This ring holds the hip's main bearing in its housing and carries the fixed half of the joint's end stop. We need 120 a year, one part for both legs.

Measure from the joint axis and the housing's inner face; 0° points down the limb.
- Bearing outer ring: 86 mm outside, 78 inside, flush with the face.
- Housing: twelve M3 threads on 99 mm, at 15° and every 30°; three 6 mm dowels on 98 mm, at 60°, 180° and 300°, standing 4.5 mm proud.
- A turning ring, 80.7 mm across, carries a 1.5 mm O-ring in a 78.6 mm groove, 2.9 mm out. You give it its sealing bore.
- The link's face is 6 mm out. It has a closed groove, 7 wide and 7.5 deep, on a 41 mm radius, reaching 88.4° each way to the centres of its round ends. On the floor at each end lies a urethane disc, 7 × 3 mm.

The link swings 75° each way about a middle at +45° on the left leg and −45° on the right. The stop takes 100 N m.

The stop sees 100 / 0.041 = 2.4 kN, so ring and lug are one piece of 7075, turned from tube; a mill then clears the rim away and leaves the lug.

The flange is 108 mm across and 5 thick. A land inside 86 mm stands 0.1 mm proud, so the screws grip the bearing and not the housing. The 81 mm bore squeezes the O-ring from 1.5 to 1.2 mm.

The lug is 6 mm wide and about 26 long. Its root is 3.5 mm thick, which gives 2,440 / (3.5 × 25) = 28 MPa in shear. A shorter toe below it reaches the urethane disc and squeezes it by 0.8 mm before metal meets metal.

Between left and right the ring turns by 90°. The twelve screw holes fall on themselves, but three dowel holes would not, so there are six. The three dowels in use take 680 N each from the torque. The lug pushes on one side only, so its 2,440 N adds 813 N to each, and the worst-placed dowel takes up to 1,490 N. That is 1,490 / (6 × 4.4) = 56 MPa on the side of its hole, which 7075 bears easily.

CAD program (build123d, mm):

```python
"""Hip retainer. z = 0 is the housing's inner face, and outward is minus z. The x axis runs through the lug's middle, which stands at +45° from down the limb on a left leg and at -45° on a right one."""

import math
from build123d import *

def polar(radius, angle, about=(0, 0)):
    return about[0] + radius * math.cos(math.radians(angle)), about[1] + radius * math.sin(math.radians(angle))


def bolt_circle(diameter, count, start=0):
    return [polar(diameter / 2, start + 360 * k / count) for k in range(count)]


CLEARANCE = {3: 3.4, 4: 4.5, 5: 5.5, 6: 6.6}
LEAD_IN = 0.5
SLIP = 0.04
OUTPUT_Z = -6
RETAINER_D, RETAINER_T, RETAINER_SCREWS = 108, 5, bolt_circle(99, 12, 15)
ROLLER_D = 86
SHOULDER_OUT = 81
RETAINER_DOWELS = bolt_circle(98, 3, 60)
RETAINER_DOWEL_D = 6
HIP_STOPS = (-30, 120)
STOP_R = 41
GROOVE_W = 7
LUG_W, LUG_REACH, LUG_PLAY, LUG_Z, TOE_Z = 6, 14, 0.05, -10, -13.2  # it reaches so many degrees each way, and its shorter toe goes deeper
BUFFER_D = 7
BUFFER_SQUEEZE = 0.8
RING_NIP = 0.1
RETAINER = [(2 * STOP_R - LUG_W, TOE_Z, 0.3), (2 * STOP_R + LUG_W, TOE_Z, 0.3), (2 * STOP_R + LUG_W, -RETAINER_T), (RETAINER_D, -RETAINER_T, 0.8), (RETAINER_D, -RING_NIP, 0.3), (ROLLER_D, -RING_NIP),
            (ROLLER_D - 1, 0), (SHOULDER_OUT, 0, LEAD_IN), (SHOULDER_OUT, OUTPUT_Z - 0.3), (2 * STOP_R - LUG_W, OUTPUT_Z - 0.3)]  # its rim is milled away but for the lug
BELOW = (Align.CENTER, Align.CENTER, Align.MAX)
CUT = Mode.SUBTRACT


def top(z):
    return Plane.XY.offset(z)


def under(z):
    return Plane((0, 0, z), (1, 0, 0), (0, 0, -1))


def spots(face, points=((0, 0),)):
    return [face.location * Pos(x, y) for x, y in points]


def chamfered(profile):
    """A turned outline as (radius, z) corners."""
    points, corners = [Vector(p[0] / 2, p[1]) for p in profile], []
    for k, (point, given) in enumerate(zip(points, profile)):
        beside = (points[k - 1], points[(k + 1) % len(points)])
        corners += [point + (other - point).normalized() * given[2] for other in beside] if len(given) > 2 else [point]
    return [(p.X, p.Y) for p in corners]


def half_section(profile):
    return Face(Wire.make_polygon([(r, 0, z) for r, z in chamfered(profile)]))


def drilled(face, points, d, depth, mouth=0):
    with Locations(*spots(face, points)):
        Cylinder(d / 2, depth, align=BELOW, mode=CUT)
        if mouth:
            Cone(d / 2, d / 2 + mouth, mouth, align=BELOW, mode=CUT)


def countersunk(face, points, m, depth):
    drilled(face, points, CLEARANCE[m], depth, (2.24 * m - CLEARANCE[m]) / 2)  # ISO 10642


def stop_arc(reach, wide, z):
    """A round-ended arc that reaches so many degrees each way. At the middle of the swing, the lug stands midway along the groove."""
    with BuildSketch(top(z)) as arc:
        SlotArc(CenterArc((0, 0), STOP_R, -reach, 2 * reach, mode=Mode.PRIVATE), wide)
    return arc.sketch


def groove_reach(stops):
    return (stops[1] - stops[0]) / 2 + LUG_REACH + math.degrees((LUG_PLAY - (GROOVE_W - LUG_W) / 2) / STOP_R)


TOE_REACH = groove_reach((0, 0)) + math.degrees((BUFFER_SQUEEZE - (LUG_W + BUFFER_D) / 2) / STOP_R)
LUG_LEVELS = [(TOE_REACH, TOE_Z, LUG_Z), (LUG_REACH, LUG_Z, -RETAINER_T)]  # reach, from, to


def retainer_holes(points, stops):
    """The housing's holes as the retainer of a left and of a right leg meets them."""
    return sorted({tuple(round(v, 4) + 0 for v in Vector(point).rotate(Axis.Z, side * sum(stops) / 2))[:2] for point in points for side in (-1, 1)})


stops = HIP_STOPS

with BuildPart() as retainer:
    revolve(half_section(RETAINER), Axis.Z)
    for reach, start, end in LUG_LEVELS:
        with BuildSketch(top(start)):
            Circle(STOP_R + LUG_W)
            add(stop_arc(reach, LUG_W, 0), mode=CUT)
        extrude(amount=end - start, mode=CUT)
    countersunk(under(-RETAINER_T), retainer_holes(RETAINER_SCREWS, stops), 3, RETAINER_T)
    drilled(under(-RETAINER_T), retainer_holes(RETAINER_DOWELS, stops), RETAINER_DOWEL_D + SLIP, RETAINER_T)

result = retainer.part
```
